- The side wall of a chain guard on the end of a brush head.
- Datum: the two sprocket centres, 161.9 mm apart; depth measured from the arm's outer face.
- It stands on the arm, a plate with 35 mm radius ends round both centres, and carries a flat aluminium cover of the same outline.
- Inside: the chain reaches 25.5 mm from the line of centres, and four M3 cover screws reach 32 mm from the centres.
- The brush shaft ends 32.5 mm from the arm. If it works loose, the cover must stop it within 5 mm.
- The line of centres rises 20° to the rear.
- Spray gets in and has to drain. Knocks from handling.
- Yearly need: 300.

This is a strip bent into a long loop. I laser-cut it from 1.9 mm aluminium 5052-H32, roll both ends to a 35 mm outside radius to match the arm, and butt-weld the seam in the middle of the underside. The cover is welded to its edge and both are powder-coated.

The inside radius is 33.1 mm, which clears the cover screws by 1.1 mm and the chain by 7.6 mm. The strip is 34.1 mm wide, so a loose shaft meets the cover after 1.6 mm.

A 5 mm drain hole goes through the front bend, 30° round from the flat underside. There it lies just past the lowest line of the tilted loop, beside the cover screw that runs above that line, and leaves about 0.2 mm of water on level ground. The price is that it has to be drilled after rolling. In the flat underside, 10 mm behind the front centre, it could be cut before rolling, but about 5 mm of water would stand in the nose, and the brief wants the spray drained.

CAD program (CadQuery, mm):

```python
"""Guard band. z = 0 is the edge that carries the cover, and the far edge stands on the arm; x runs from the front sprocket centre to the rear one."""

import cadquery as cq

SHEET = 1.9
ARM_R = 35
CHAIN_PITCH, CHAIN_LINKS, SPROCKET_TEETH = 9.525, 48, 14  # 06B-1
ARM_L = (CHAIN_LINKS - SPROCKET_TEETH) / 2 * CHAIN_PITCH  # brush to motor
GUARD_W, GUARD_SEAM = 36, 0.2
DRAIN_D, DRAIN_TURN = 5, 30  # degrees round the front bend, from the flat underside

band = (
    cq.Workplane("XY", origin=(ARM_L / 2, 0, 0))
    .slot2D(ARM_L + 2 * ARM_R, 2 * ARM_R)
    .slot2D(ARM_L + 2 * (ARM_R - SHEET), 2 * (ARM_R - SHEET))
    .extrude(GUARD_W - SHEET)
)

seam = (
    cq.Workplane("XY", origin=(ARM_L / 2, -ARM_R, 0))
    .rect(GUARD_SEAM, 4 * SHEET)
    .extrude(GUARD_W - SHEET)
)
band = band.cut(seam)  # butt seam, welded

drain = (
    cq.Workplane("XZ", origin=(0, -ARM_R, GUARD_W / 2))
    .circle(DRAIN_D / 2)
    .extrude(-2 * SHEET)
    .rotate((0, 0, 0), (0, 0, 1), -DRAIN_TURN)
)
band = band.cut(drain)  # drilled after rolling, right through the curved wall

result = band
```
